One frame serves a small air gripper as cylinder, guide and mounting. Measured down from the middle of its top face, two 10.3 mm pistons with 10.5 mm seals share an axis at 9.2 mm along the stroke; a 3.18 mm pin enters each from below, 13 mm from the middle, and moves 3.2 mm outward, between stops in the frame. The jaws run between walls 15.2 mm apart, from 21 mm down to the open side at 31.4; hardened rails 4.79 mm wide sit 0.9 mm deep in them, centred at 24.6, and three M2.5 screws must draw the walls in by 0.03 mm to preload rollers. A synchroniser keeps the jaws symmetric: a rocker on a 3.18 mm pin, pressed in at the middle, with a link to each jaw's pin. Caps with O-rings close the bore in 12 mm seats, each held by a retaining ring. The host uses M3 on 19.05 x 9.5 mm with two 3 mm dowels, M5 air fittings and 4 mm round switches beside the pistons. It sees 7 bar, 60 °C and, at a finger's tip 59.7 mm down, 80 N along the stroke or 57 N across it on each jaw, and a static pull of 267 N straight down on both jaws together; 2,000 yearly.

The channel and both switch slots run the whole length, so an extruded profile gives them and machining finishes the faces that matter. The alloy is 7075-T6, because the walls are bent on purpose and 6061 would have little yield left.

One through bore of 10.5 mm, honed and hard anodised, holds both pistons. Each pin gets a slot 6.38 mm long, which is 3.2 of travel plus 3.18 of pin, so its ends are the stops. The bore is relieved by 0.35 mm there, so that a seal's lip passes the slot unhurt.

The walls are 4.9 mm thick, and 4.0 behind the rails' seats. These are 4.8 mm wide, and their ledges carry the jaws' loads. The seats' floors are cut 17.03 mm apart, and the screws draw them in to 17.00. If they were cut at 17.00, the screws would have nothing to take up and the roller cages no room to slide in. Between channel floor and bore stay 6.55 mm, less at the pockets.

The top threads are complete for only 3 mm: their drilled corners already come within 0.6 mm of the bore.

The model, in CadQuery:

```python
"""Body. x runs along the stroke from the middle, y = 0 is the top face and -y is down, z = 0 is the middle plane between front and back."""

import cadquery as cq
from math import copysign, radians, sqrt, tan

TAP_LEAD = 1.5  # pitches: a bottoming tap's lead, and the room that it needs under its tip


class Bored:
    def __init__(self, d, depth, drill, drilled, mouth, pitch=0, point=140):
        self.d, self.depth, self.drill, self.drilled = d, depth, drill, drilled
        self.mouth, self.pitch, self.point = mouth, pitch, point


def drilled(d, depth, mouth=None, point=140):
    return Bored(d, depth, d, depth, mouth or d, 0, point)


def tapped(d, pitch, full, mouth, point=140):
    """A blind thread that is complete to the depth full; the tap's lead goes on below it."""
    return Bored(d, full + TAP_LEAD * pitch, d - pitch, full + 2 * TAP_LEAD * pitch, mouth, pitch, point)


STROKE = 3.2  # each jaw
LENGTH, WIDTH, HEIGHT = 62.9, 25.0, 31.4
END, SIDE = LENGTH / 2, WIDTH / 2
TOP_CHAMFER, NOSE_CHAMFER, LIP_CHAMFER = 1.3, 1.6, 1.0
CHANNEL_W, FLOOR_Y = 15.2, -21.0
WALL = CHANNEL_W / 2
SENSOR_Y, SENSOR_D, SENSOR_DEPTH = -13.25, 4.3, 3.4  # keyhole slots for standard 4 mm round cylinder switches
SENSOR_NECK, SENSOR_MOUTH, SENSOR_STEP, SENSOR_SLOPE = 2.9, 6.4, 0.3, 1.5
JAW_X = 13.0
PIN_D = 3.18
PIN_DRILL = 3.0
SLOT_W = 3.5  # the drive pin's way through the cylinder wall; its ends are the stops
SLOT_X, SLOT_RUN = JAW_X + STROKE / 2, STROKE + PIN_D - SLOT_W
BORE, BORE_Y = 10.5, -9.2  # 10 nominal: 7 bar give each piston 60.6 N, and its jaw 58
UNDERCUT, UNDERCUT_FROM, UNDERCUT_TO = 0.35, 11.4, 18.3  # a scallop on the jaws' side lets a seal's lip pass the pin slot
MOUTH_D, MOUTH_X, RAMP_ANGLE = BORE + 2 * UNDERCUT, 26.8, 30  # wider than the lip, where it passes the feed hole
RAMP = UNDERCUT / tan(radians(RAMP_ANGLE))
SEAT_D, SEAT_X = 12.0, 28.1
CAP_RIM = 2.3
RING_D = 12.5
RING_GROOVE_W = 0.5
RING_X = SEAT_X + CAP_RIM
SEAT_LEAD_ANGLE, SEAT_LEAD_L = 20, END - RING_X - RING_GROOVE_W  # ISO 3601-2 lead-ins for the cap's O-ring, at the mouth and again behind the ring's groove, edges rounded
SEAT_LEAD = SEAT_LEAD_L * tan(radians(SEAT_LEAD_ANGLE))
CLOSE_PORT, OPEN_PORT, PURGE_PORT = (-18.9, -5.7), (0.0, -7.5), (-5.2, -18.8)
PORT = tapped(5, 0.8, 4.0, 5.4, 180)  # ISO M5, for fittings with studs to 4 long
LAND_D, LAND_FILLET = 8.2, 1.6  # flat for an M5 fitting's sealing ring; at the opening port it stands out into the sensor slot's bevel
PLUG_D, PLUG_L, PLUG_SUNK, SPARE_PLUG_SUNK = 3.0, 2.5, 0.5, 0.2
FEED_PLUG_L, END_PLUG_L = 2.0, 2.5  # they bear 5 and 9 N
FEED_X, FEED_Y, FEED_D = 27.8, -3.7, 1.6
FEEDS = [(i * FEED_X, FEED_Y) for i in (-1, 1)]
FEED_PORT = tapped(PLUG_D, 0.5, SPARE_PLUG_SUNK + FEED_PLUG_L, 3.5)
PURGE = tapped(PLUG_D, 0.5, PLUG_SUNK + PLUG_L, 3.5)
PURGE.drilled = 8.5
GALLERY_D = 3.2  # drilled from both ends; the thinnest drill that reaches the middle in ten diameters
GALLERY_MEETS = [(-2.5, 9.2), (-4.5, -9.2)]  # (y, z) in the middle: closing air in front, opening air at the back; the slant keeps about 0.9 from faces, screws and the other air
GALLERY_OVERLAP = 0.2
END_PORT_Y, END_PORT_Z = -3.5, 7.8
END_PORT = tapped(4, 0.7, SPARE_PLUG_SUNK + END_PLUG_L, 4.3)
TOP_PORTS = [(CLOSE_PORT[0], 4.5), (OPEN_PORT[0], -7.4)]  # the closing one stands clear of its gallery, over the front port
TOP_PORT = tapped(PLUG_D, 0.5, SPARE_PLUG_SUNK + PLUG_L, 3.3)  # ISO M3
FEED_WAY = drilled(FEED_D, SIDE)  # from the front gallery to the room behind a piston
OPEN_WAY = drilled(2.2, SIDE - TOP_PORTS[1][1])  # from the opening port through the room between the pistons
LINK_WAY = drilled(TOP_PORT.drill, 0.3 - OPEN_PORT[1])  # from there to the back gallery and the top opening port
CLOSE_LINK, CLOSE_WAY = (CLOSE_PORT[0], -4.5), drilled(FEED_D, SIDE - 4.7)  # from the closing port's floor to the top closing port
ARROW_L, ARROW_BARB, END_ARROW_BARB, ARROW_SPREAD, ARROW_W, ARROW_DEPTH = 2.2, 1.3, 0.9, 50, 0.66, 0.3
ARROWS = [(-11.7, CLOSE_PORT[1], 1), (-10.1, CLOSE_PORT[1], -1), (5.8, OPEN_PORT[1], -1), (11.4, OPEN_PORT[1], 1)]  # tip and way
END_ARROW_L, END_ARROW_Z = 1.8, 11.0  # they leave a flat land 6.9 across round each end port, for a fitting's sealing ring
END_ARROWS = [(-8.6, END_ARROW_Z, 1), (-7.6, END_ARROW_Z, -1), (-10.4, -END_ARROW_Z, -1), (-5.8, -END_ARROW_Z, 1)]
MOUNT_X, MOUNT_PITCH = 19.05 / 2, 9.5
TOP_THREAD = tapped(3, 0.5, 3.0, 3.3)
BACK_THREAD = tapped(3, 0.5, 4.0, 3.3)
MOUNT_DOWEL = Bored(3, 2.5, 2.8, 3.0, 3.3, 0, 180)
TOP_THREADS = [(i * MOUNT_X, k * MOUNT_PITCH / 2) for i in (-1, 1) for k in (-1, 1)]
TOP_DOWELS = [(i * MOUNT_X, 0) for i in (-1, 1)]
BACK_THREADS = [(x, SENSOR_Y + v) for x, v in TOP_THREADS]
BACK_DOWELS = [(0, SENSOR_Y + k * MOUNT_PITCH / 2) for k in (-1, 1)]
BOLT_X, BOLT_Y, BOLT_D = 23.2, -18.6, 3.2  # for ISO 4762 M3 through bolts
BOLTS = [(i * BOLT_X, BOLT_Y) for i in (-1, 1)]
RECESS_W, RECESS_DEPTH, RECESS_RUN, RECESS_BREAK = 6.35, 3.0, 3.5, 0.2
SCREW_X = 28.4
SCREW_Y = -28.7
SCREW_D = 2.5
SCREW_HOLE = 2.7
SCREWS = [(i * SCREW_X, SCREW_Y) for i in (-1, 0, 1)]
HEAD_SEAT = drilled(4.7, 3.0, 5.3, 180)
SCREW_THREAD = Bored(SCREW_D, SIDE - WALL + 1, 2.05, SIDE - WALL + 1.8, 2.8, 0.45)  # in the back wall
WAY_Y, WAY_SEAT_W, WAY_SUNK = -24.6, 4.8, 0.9
TAKE_UP = 0.03  # the seats' floors are cut so much further apart, for the cages to slide in; the screws draw them together
SPRING_PIN_X = 29.4
SPRING_PIN_D = 2.0
SPRING_PINS = [(i * SPRING_PIN_X, WAY_Y) for i in (-1, 1)]
SPRING_PIN_SEAT = drilled(SPRING_PIN_D, SIDE - WALL + 0.5, 2.9)
POCKET_R, POCKET_Y = 7.4, -16.4
LINK_POCKET_X, LINK_POCKET_R, LINK_POCKET_Y = 16.5, 3.5, -19.45
CENTRE_PRESS = -0.025
CENTRE_SEAT = Bored(PIN_D + CENTRE_PRESS, 0.5 - POCKET_Y, PIN_DRILL, 1.2 - POCKET_Y, 3.8)


def cutter(hole):
    """The room that a hole takes, from z = 0 downward."""
    r, lead, tip = hole.d / 2, (hole.mouth - hole.d) / 2, hole.drill / 2 / tan(radians(hole.point / 2))
    points = [(0, 0), (r + lead, 0), (r, -lead), (r, -hole.depth), (hole.drill / 2, -hole.depth), (hole.drill / 2, -hole.drilled), (0, -hole.drilled - round(tip, 6))]
    return cq.Workplane("XZ").polyline(list(dict.fromkeys(points))).close().revolve(360, (0, 0, 0), (0, 1, 0)).val()


def facing(points, way):
    """Places on a face that looks that way."""
    return [cq.Location(cq.Plane(origin=p, normal=way)) for p in points]


def on_front(points):
    return facing([(x, y, SIDE) for x, y in points], (0, 0, 1))


def on_back(points):
    return facing([(x, y, -SIDE) for x, y in points], (0, 0, -1))


def on_top(points):
    return facing([(x, 0, z) for x, z in points], (0, 1, 0))


def on_ends():
    return [place for i in (-1, 1) for place in facing([(i * END, END_PORT_Y, k * END_PORT_Z) for k in (-1, 1)], (i, 0, 0))]


def galleries():
    """Each half of a gallery: its mouth, the way that it is drilled, and its hole. It passes through the middle of its end port's thread."""
    halves = []
    for y, z in GALLERY_MEETS:
        for i in (-1, 1):
            meet, port = cq.Vector(0, y, z), cq.Vector(i * (END - END_PORT.depth / 2), END_PORT_Y, copysign(END_PORT_Z, z))
            run = (meet - port) * (END / abs(port.x))
            halves.append((meet - run, run.normalized(), drilled(GALLERY_D, round(run.Length + GALLERY_OVERLAP, 1), point=118)))
    return halves


def both_sides(half):
    """An outline (y, z) that is the same below the middle plane as above it."""
    return [*half, *[(y, -z) for y, z in reversed(half)]]


def arrow_strokes(arrows, shaft, barb):
    """The engraved lines of the port arrows: tip, direction in degrees, length."""
    return [((x, y), 90 + 90 * way + turn, length) for x, y, way in arrows for turn, length in ((0, shaft), (-ARROW_SPREAD, barb), (ARROW_SPREAD, barb))]


def lip_bevel():
    """(y, z) round what is milled off the front sensor slot's lip beside the ports."""
    mouth, neck = SENSOR_Y + SENSOR_MOUTH / 2, SENSOR_Y + SENSOR_NECK / 2
    return [(mouth, SIDE), (neck, SIDE), (neck, SIDE - SENSOR_SLOPE), (mouth, SIDE - SENSOR_STEP)]


def body_section():
    """The outline (y, z) of the extruded section."""
    mouth, neck = SENSOR_MOUTH / 2, SENSOR_NECK / 2
    groove = [(mouth, SIDE), (mouth, SIDE - SENSOR_STEP), (neck, SIDE - SENSOR_SLOPE), (neck, SIDE - SENSOR_DEPTH)]
    return both_sides([
        (0, SIDE - TOP_CHAMFER), (-TOP_CHAMFER, SIDE),
        *[(SENSOR_Y + v, z) for v, z in groove], *[(SENSOR_Y - v, z) for v, z in reversed(groove)],
        (-HEIGHT + NOSE_CHAMFER, SIDE), (-HEIGHT, SIDE - NOSE_CHAMFER), (-HEIGHT, WALL + LIP_CHAMFER),
        (-HEIGHT + LIP_CHAMFER, WALL), (FLOOR_Y, WALL)])


def bar(outline):
    """An outline (y, z), extruded from end to end."""
    return cq.Workplane("YZ", origin=(-END, 0, 0)).polyline(outline).close().extrude(LENGTH)


def tapered(plane, big, small, apart):
    """The outline round a circle at the origin and a smaller one along +x and along -x."""
    lean = (big - small) / apart
    rise = sqrt(1 - lean * lean)
    ax, ay = big * lean, big * rise
    bx, by = apart + small * lean, small * rise
    return (
        cq.Workplane(plane)
        .moveTo(ax, ay)
        .lineTo(bx, by)
        .threePointArc((apart + small, 0), (bx, -by))
        .lineTo(ax, -ay)
        .threePointArc((0, -big), (-ax, -ay))
        .lineTo(-bx, -by)
        .threePointArc((-apart - small, 0), (-bx, by))
        .lineTo(-ax, ay)
        .threePointArc((0, big), (ax, ay))
        .close()
    )


def bevelled_slot(run, width, depth):
    """A slot along x, from z = 0 to z = depth, whose walls close in at 45 degrees."""
    low = width - 2 * abs(depth)
    return (
        cq.Workplane("XY")
        .slot2D(run + width, width)
        .workplane(offset=depth)
        .slot2D(run + low, low)
        .loft(ruled=True)
        .val()
    )


floor = cq.Plane.named("XZ", (0, FLOOR_Y, 0))
scallop = [(UNDERCUT_FROM - 2 * RAMP, 0), (UNDERCUT_FROM - 2 * RAMP, BORE / 2 - 2 * UNDERCUT), (UNDERCUT_FROM, BORE / 2),
           (UNDERCUT_TO, BORE / 2), (UNDERCUT_TO + 2 * RAMP, BORE / 2 - 2 * UNDERCUT), (UNDERCUT_TO + 2 * RAMP, 0)]
bore = [(MOUTH_X - RAMP, BORE / 2), (MOUTH_X, MOUTH_D / 2), (SEAT_X, MOUTH_D / 2), (SEAT_X, SEAT_D / 2),
        (RING_X - SEAT_LEAD_L, SEAT_D / 2), (RING_X, SEAT_D / 2 + SEAT_LEAD), (RING_X, RING_D / 2), (RING_X + RING_GROOVE_W, RING_D / 2),
        (END - SEAT_LEAD_L, SEAT_D / 2), (END, SEAT_D / 2 + SEAT_LEAD), (END, 0)]

body = bar(body_section()).union(bar(lip_bevel()))
body = body.cut(
    cq.Workplane("YZ", origin=(-END, 0, 0))
    .pushPoints([(SENSOR_Y, k * (SIDE - SENSOR_DEPTH)) for k in (-1, 1)])
    .circle(SENSOR_D / 2)
    .extrude(LENGTH)
)

# bevel of the front sensor slot, which goes round the opening port's sealing land
mouth = (
    cq.Sketch()
    .push([(0, SENSOR_Y)])
    .rect(LENGTH, SENSOR_MOUTH)
    .reset()
    .push([OPEN_PORT])
    .circle(LAND_D / 2, mode="s")
    .reset()
    .vertices("not(<X or >X)")
    .fillet(LAND_FILLET)
    .reset()
)
milled = cq.Workplane("XY", origin=(0, 0, SIDE)).placeSketch(mouth).extrude(-SENSOR_SLOPE)
body = body.cut(bar(lip_bevel()).intersect(milled))

# seats of the ways
body = body.cut(cq.Workplane("XY", origin=(0, WAY_Y, 0)).box(LENGTH, WAY_SEAT_W, CHANNEL_W + 2 * WAY_SUNK + TAKE_UP))

# cylinder, cap seats with their lead-ins, and ring grooves
body = body.cut(
    cq.Workplane("XZ", origin=(0, BORE_Y, 0))
    .polyline([*bore, *[(-x, r) for x, r in reversed(bore)]])
    .close()
    .revolve(360, (0, 0, 0), (1, 0, 0))
)

# scallops at the pin slots
for i in (-1, 1):
    body = body.cut(
        cq.Workplane("XZ", origin=(0, BORE_Y - UNDERCUT, 0))
        .polyline([(i * x, r) for x, r in scallop])
        .close()
        .revolve(360, (0, 0, 0), (1, 0, 0))
    )

# pockets of the synchroniser
body = body.cut(tapered(floor, POCKET_R, LINK_POCKET_R, LINK_POCKET_X).extrude(FLOOR_Y - LINK_POCKET_Y))
body = body.cut(cq.Workplane(floor).circle(POCKET_R).extrude(FLOOR_Y - POCKET_Y))

# slots of the drive pins
body = body.cut(
    cq.Workplane(floor)
    .pushPoints([(-SLOT_X, 0), (SLOT_X, 0)])
    .slot2D(SLOT_RUN + SLOT_W, SLOT_W)
    .extrude(FLOOR_Y - BORE_Y)
)

# recesses and holes of the through bolts
body = body.cut(
    cq.Workplane("XY", origin=(0, 0, SIDE))
    .pushPoints([(x, y + RECESS_RUN / 2) for x, y in BOLTS])
    .slot2D(RECESS_RUN + RECESS_W, RECESS_W, 90)
    .extrude(-RECESS_DEPTH)
)
for x, y in BOLTS:
    edge_break = bevelled_slot(RECESS_RUN, RECESS_W + 2 * RECESS_BREAK, -RECESS_BREAK)
    body = body.cut(edge_break.moved(cq.Location((x, y + RECESS_RUN / 2, SIDE), (0, 0, 1), 90)))
body = body.cut(cq.Workplane("XY", origin=(0, 0, -SIDE)).pushPoints(BOLTS).circle(BOLT_D / 2).extrude(WIDTH))
body = body.cut(cq.Workplane("XY", origin=(0, 0, SIDE)).pushPoints(SCREWS).circle(SCREW_HOLE / 2).extrude(-(SIDE - WALL + 1)))

# threads, dowel holes, ports and air ways
for hole, places in (
        (HEAD_SEAT, on_front(SCREWS)), (SCREW_THREAD, on_back(SCREWS)), (SPRING_PIN_SEAT, on_front(SPRING_PINS) + on_back(SPRING_PINS)),
        (TOP_THREAD, on_top(TOP_THREADS)), (BACK_THREAD, on_back(BACK_THREADS)), (MOUNT_DOWEL, on_top(TOP_DOWELS) + on_back(BACK_DOWELS)),
        (CENTRE_SEAT, on_top([(0, 0)])), (PORT, on_front([CLOSE_PORT, OPEN_PORT])), (OPEN_WAY, on_front([OPEN_PORT])),
        (FEED_PORT, on_front(FEEDS)), (FEED_WAY, on_front(FEEDS)), (PURGE, on_front([PURGE_PORT])),
        (TOP_PORT, on_top(TOP_PORTS)), (LINK_WAY, on_top(TOP_PORTS[1:])), (CLOSE_WAY, on_front([CLOSE_LINK])), (END_PORT, on_ends()),
        *[(hole, facing([start], way * -1)) for start, way, hole in galleries()]):
    room = cutter(hole)
    body = body.cut(cq.Compound.makeCompound([room.moved(place) for place in places]))

# arrows that tell what each port does
for face, inward, strokes in (
        (cq.Plane.named("XY", (0, 0, SIDE)), -1, arrow_strokes(ARROWS, ARROW_L, ARROW_BARB)),
        *[(cq.Plane.named("YZ", (i * END, 0, 0)), -i, arrow_strokes(END_ARROWS, END_ARROW_L, END_ARROW_BARB)) for i in (-1, 1)]):
    for (x, y), way, length in strokes:
        place = cq.Location(face) * cq.Location((x, y, 0), (0, 0, 1), way) * cq.Location((length / 2, 0, 0))
        body = body.cut(bevelled_slot(length, ARROW_W, inward * ARROW_DEPTH).moved(place))

result = body
```
